Where a turning 9.5 mm shaft leaves an air chamber at up to 1.0 MPa, this piece holds the shaft's O-ring, 9.5 × 1.5 mm, and completes the chamber's flat end wall. It sits in an 18 H7 seat in an aluminium housing, between the wall's surface and a steel back-up ring 2.5 mm below it, which has a 9.7 mm bore and supports the O-ring. No air may pass round its outside, a rubber bead slides over its face, and 6,000 are needed a year.

Rim, gland and bore must run true to each other, so I turn all three from 6061-T6 bar in one chucking, then face the piece to length and anodise it.

The outside is 18.04 mm, a light press fit, and goes in with anaerobic sealant to close the rim. The gland is 12.15 mm in diameter. That leaves 1.325 mm for the 1.5 mm cord, a squeeze of 12%. It opens toward the back-up ring, so the O-ring can be greased and laid in before pressing. Its mouth widens to 12.6 mm, just over the free O-ring's 12.5 mm.

On the chamber's side a 0.8 mm floor remains, with a 9.8 mm bore that clears the shaft by 0.15 mm. Air pushes the carrier and its O-ring onto the back-up ring with 1.0 × π/4 × (18² − 9.5²) = 184 N, so pressure seats it and does not lift it.

CAD program (CadQuery, mm):

```python
"""Seal carrier. It holds the shaft's O-ring and completes the chamber's end wall. z = 0 lies flush with that wall, and +Z points to the back-up ring, onto which the air presses it."""

import cadquery as cq

EDGE = 0.2  # broken edges
CARRIER_D, CARRIER_L, CARRIER_PRESS = 18, 2.5, 0.04  # its seat is 18 H7
CARRIER_BORE = 9.8
GLAND_D, GLAND_L = 12.15, 1.7  # squeezes the O-ring by 12%
GLAND_MOUTH_D = 12.6  # wider than the free O-ring


def carrier_profiles():
    """(radius, z) of the seal carrier's outside and inside, each from the back-up ring's side to the chamber's."""
    r, gland, floor = (CARRIER_D + CARRIER_PRESS) / 2, GLAND_D / 2, CARRIER_L - GLAND_L
    return ([(r - EDGE, CARRIER_L), (r, CARRIER_L - 2 * EDGE), (r, 0)],
            [(GLAND_MOUTH_D / 2, CARRIER_L), (gland, CARRIER_L - 2 * EDGE), (gland, floor), (CARRIER_BORE / 2, floor), (CARRIER_BORE / 2, 0)])


outside, inside = carrier_profiles()
carrier = (
    cq.Workplane("XZ")
    .polyline(outside + inside[::-1])
    .close()
    .revolve(360, (0, 0, 0), (0, 1, 0))
)

result = carrier
```
